The pump of a pool robot draws filtered water from below and throws it upward. Design its rotor; one a robot, 30,000 a year. Heights are from the lower end of the rotor's hub.

- Duty: 5 L/s against about 9 kPa at 2,800 rpm, clockwise from above, with no more than 0.25 N m at the shaft.
- Shaft: Ø8 mm with a flat 3 mm from the axis, ending at 14 mm. An M4 left-hand screw with an 8 mm head enters its end.
- Shroud: bore Ø73 mm, straight from 9 to 22 mm, then narrowing.
- Fixed guard vanes below reach up to 4 mm, from 25 mm radius outward. Fixed vanes above begin at 33 mm.
- Chlorinated or salt water.

Much flow against little pressure calls for a propeller. At 71 mm across it leaves 1 mm to the shroud. With a 39 mm pitch it advances 1.8 m/s at 2,800 rpm; over the 3,780 mm² between hub and tip that is 6.9 L/s without slip, so 5 L/s asks for 73 % of it.

Four blades sweep 76° each. That leaves 14° between them seen from above, so a plain two-part mould can part along their edges. The lower half forms the hub under the blades up to nearly 17 mm, and the upper half forms it above them down to about 10 mm. So the hub is straight, 15 mm across, from 7 to 19 mm, and tapers only below and above that. If it narrowed from 7 mm up to its top, it would be 0.1 mm narrower a side at 17 mm and catch in the lower half. The straight length has no draft, but it is short and shrinks away from the steel as it cools. Each blade's upper side is a plain screw surface and presses the water. Its underside is curved; measured upright, the blade is 2.8 mm thick in the middle and 1.4 mm at the edges. The blades lie between about 8 and 18 mm, clear of the guard vanes.

The hub is 15 mm across and 25 mm tall. A flat in its bore passes the torque, and the screw's head sits in a well. Glass-filled polypropylene stays stiff and takes up hardly any water.

The model, in build123d:

```python
"""Impeller. A propeller that turns clockwise from above.."""

import math
from build123d import *

DRAFT = 0.7
SHAFT_D = 8
SHAFT_FLAT = 3
PUMP_SHAFT_END = 209
IMPELLER_Z, IMPELLER_R, BLADES, BLADE_PITCH = 195, 35.5, 4, 39


def slope(degrees):
    return math.tan(math.radians(degrees))


def oblong(length, width, r=0, x=0, y=0):
    return tuple((x + a * length / 2, y + b * width / 2, r) for a, b in ((1, 1), (-1, 1), (-1, -1), (1, -1)))


def turns(corners):
    """Each corner with its radius and the directions into and out of it."""
    points = [Vector(c[0], c[1]) for c in corners]
    for k, p in enumerate(points):
        yield p, corners[k][2] if len(corners[k]) > 2 else 0, (p - points[k - 1]).normalized(), (points[(k + 1) % len(points)] - p).normalized()


def grown(corners, by):
    """The same outline, moved outward."""
    sense = math.copysign(1, sum(a[0] * b[1] - a[1] * b[0] for a, b in zip(corners, (*corners[1:], corners[0]))))
    out = []
    for p, r, u, v in turns(corners):
        q = p + (u + v).cross(Vector(0, 0, sense)) * (by / (1 + u.dot(v)))
        out.append((q.X, q.Y, max(r + by * sense * math.copysign(1, u.cross(v).Z), 0.3) if r else 0))
    return tuple(out)


def outline(corners, z=0):
    """A closed wire through corners (x, y) or (x, y, radius)."""
    ends, edges, up = [], [], Vector(0, 0, z)
    for p, r, u, v in turns(corners):
        back = r * math.tan(math.acos(max(-1, min(1, u.dot(v)))) / 2)
        ends.append((p - u * back + up, p + v * back + up, u))
    for (a, b, u), (c, _, _) in zip(ends, ends[1:] + ends[:1]):
        if (b - a).length > 1e-6:
            edges.append(Edge.make_tangent_arc(a, u, b))
        edges.append(Edge.make_line(b, c))
    return Wire(edges)


def prism(corners, z0, z1, draft=DRAFT):
    """The outline at z0, narrowing toward z1."""
    if not draft:
        return Solid.extrude(Face(outline(corners, z0)), (0, 0, z1 - z0))
    return Solid.make_loft([outline(corners, z0), outline(grown(corners, -abs(z1 - z0) * slope(draft)), z1)], ruled=True)


def peg(x, y, z0, z1, d, draft=DRAFT):
    """A boss or a core pin, d across at z0, narrowing toward z1."""
    height, base = abs(z1 - z0), Plane((x, y, z0), (1, 0, 0), (0, 0, z1 - z0))
    return Solid.make_cone(d / 2, d / 2 - height * slope(draft), height, base) if draft else Solid.make_cylinder(d / 2, height, base)


def keyed(d, flat, z0, z1, draft=DRAFT):
    """A round with one flat toward +x."""
    return peg(0, 0, z0, z1, d, draft) & prism(oblong(2 * d, 2 * d, 0, flat - d), z0, z1, draft)


def turned(profile, angle=360):
    return Solid.revolve(Face(Plane.XZ * outline(profile)), angle, Axis.Z)


def ring_of(shape, count, start=0):
    return [Rot(0, 0, start + 360 * k / count) * shape for k in range(count)]


def blade(below, above, sweep=(0, 76), radii=(6.5, IMPELLER_R)):
    """A screw surface of BLADE_PITCH, thickened up and down. Its flat upper side presses the water; its underside, toward the intake, is the curved back."""
    sections = []
    for k in range(6):
        angle = sweep[0] + (sweep[1] - sweep[0]) * k / 5
        z, back = 9 + BLADE_PITCH * angle / 360, below * (1 - (k / 2.5 - 1) ** 2 * 0.7)
        sections.append(Rot(0, 0, angle) * (Plane.XZ * outline(((radii[0], z - back), (radii[1], z - back), (radii[1], z + above), (radii[0], z + above)))))
    return Solid.make_loft(sections)


seat = PUMP_SHAFT_END - IMPELLER_Z
with BuildPart() as impeller:
    # The hub is straight along the blades, where both halves of the mould form it
    add(turned(((0, 0), (7.3, 0), (7.5, 7), (7.5, 19), (7.3, 25, 1), (0, 25))))
    add(ring_of(blade(2, 0.8), BLADES))
    add([keyed(SHAFT_D + 0.35, SHAFT_FLAT + 0.18, 0, seat, 0.55), peg(0, 0, 25, seat + 3, 9), peg(0, 0, seat, 25, 4.3, 0)], mode=Mode.SUBTRACT)

result = impeller.part
```
